Each of a robot's two camera pods hangs on the end of a hollow 25 mm tilt shaft, and this is the part between them. Count depth from the inner face of the pod's wall, into the pod.

The wall is 3.5 mm thick, with a 34 mm hole that widens to 34.8 over its innermost 1.6 mm, to lead an O-ring in; four M4 countersunk screws come through it from outside on a 44 mm circle, at 0, 90, 180 and 270 degrees. The shaft ends at depth 13.5. It has two cone dimples at depth 6.5, at 150 and 210 degrees, where 180 is the pod's open back. They fix the pod's aim. Leads come out of the shaft's 14 mm bore. A fixed cap lies 8.5 mm outside the datum, and the camera starts 32.5 mm inside.

A pod weighs 2.7 kg; up to 8 N m may turn it. Water must not enter along shaft or wall. We make 400 a year.

The pod must come off, yet return to the same aim, and stay dry at two round joints. A turned 6061 hub does all of it in two set-ups.

It enters the wall from inside. A 33.9 mm pilot centres it, and a 54 mm flange, 15.5 thick, takes the four screws in M4 threads 10 deep. The pilot runs 7.5 mm outward, 1 mm short of the fixed cap. That length makes room for two O-ring grooves: one outside, against the wall's hole, and one in the bore, against the shaft. The four screws pass the wall outside these rings, so they are set in sealant, under their heads too; else water would creep past them and in between flange and wall.

Two radial M6 threads at the dimples' angles take cone-point screws, reached from the pod's back. For 8 N m at 12.5 mm radius they share 640 N, 320 each, and they lock by shape as well as friction.

The 25 mm bore ends in a 2 mm lip at depth 13.5, which stops the shaft. Its 18 mm hole lets the leads out clear of the edge.

CAD program (CadQuery, mm):

```python
"""Pod hub."""

import math
import cadquery as cq

N_THREAD = 15.88  # 5/8-24 UNEF of a type N coaxial connector
PITCH = {3: 0.5, 4: 0.7, 5: 0.8, 6: 1, 8: 1.25, N_THREAD: 1.06, 22: 1.5, 30: 1.5}
LEAD_IN = 0.5
CORD_DEPTH = 1.15
CORD_GROOVE = 2
TILT_BEARING = (25, 42, 9)
POD_X = 141
POD_W = 122
POD_WALL = 3.5
HUB_PILOT, HUB_FLANGE, HUB_PCD, SHAFT_END, HUB_SCREW_X = 34, 54, 44, 97, 90
HUB_SCREW_ANGLES = (150, 210)
HUB_RINGS_AT = (-4.5, -2.55)


def polar(r, angle, middle=(0, 0)):
    return middle[0] + r * math.cos(math.radians(angle)), middle[1] + r * math.sin(math.radians(angle))


def circle_of(pcd, count=4, start=45, middle=(0, 0)):
    return [polar(pcd / 2, start + k * 360 / count, middle) for k in range(count)]


HUB_SCREW_Z = HUB_SCREW_X - (POD_X - POD_W / 2 + POD_WALL)


def tapped(points, d, depth):
    """A blind thread, drilled two pitches deeper."""
    return (
        cq.Workplane("XY")
        .pushPoints(points).circle(d / 2).extrude(depth)
        .pushPoints(points).circle((d - PITCH[d]) / 2).extrude(depth + 2 * PITCH[d])
    )


def half_section(*outline):
    """A section to revolve about Z, from corners (diameter, z)."""
    return cq.Workplane("XZ").polyline([(d / 2, z) for d, z in outline]).close()


def o_ring_groove(d, floor, z):
    """The corners of a groove from diameter d to its floor, in rising z."""
    return [(d, z - CORD_GROOVE / 2), (floor, z - CORD_GROOVE / 2), (floor, z + CORD_GROOVE / 2), (d, z + CORD_GROOVE / 2)]


nose, floor, shaft, pilot = -POD_WALL - 4, SHAFT_END - HUB_SCREW_X + HUB_SCREW_Z, TILT_BEARING[0], HUB_PILOT - 0.1
hub = (
    half_section((shaft, nose), (pilot, nose), *o_ring_groove(pilot, HUB_PILOT - 2 * CORD_DEPTH, HUB_RINGS_AT[1]), (pilot, 0),
                 (HUB_FLANGE, 0), (HUB_FLANGE, floor + 2), (18, floor + 2), (18, floor), (shaft, floor),
                 *o_ring_groove(shaft, shaft + 2 * CORD_DEPTH, HUB_RINGS_AT[0])[::-1])
    .revolve(360, (0, 0, 0), (0, 1, 0))
    .faces("<Z").edges().chamfer(LEAD_IN)
    .faces(">Z").edges().chamfer(1)
)
hub = hub.cut(tapped(circle_of(HUB_PCD, start=0), 4, 10))

set_screw = cq.Workplane("YZ", origin=(0, 0, HUB_SCREW_Z)).circle(6 / 2).extrude(HUB_FLANGE / 2)
for angle in HUB_SCREW_ANGLES:
    hub = hub.cut(set_screw.rotate((0, 0, 0), (0, 0, 1), angle))

result = hub
```
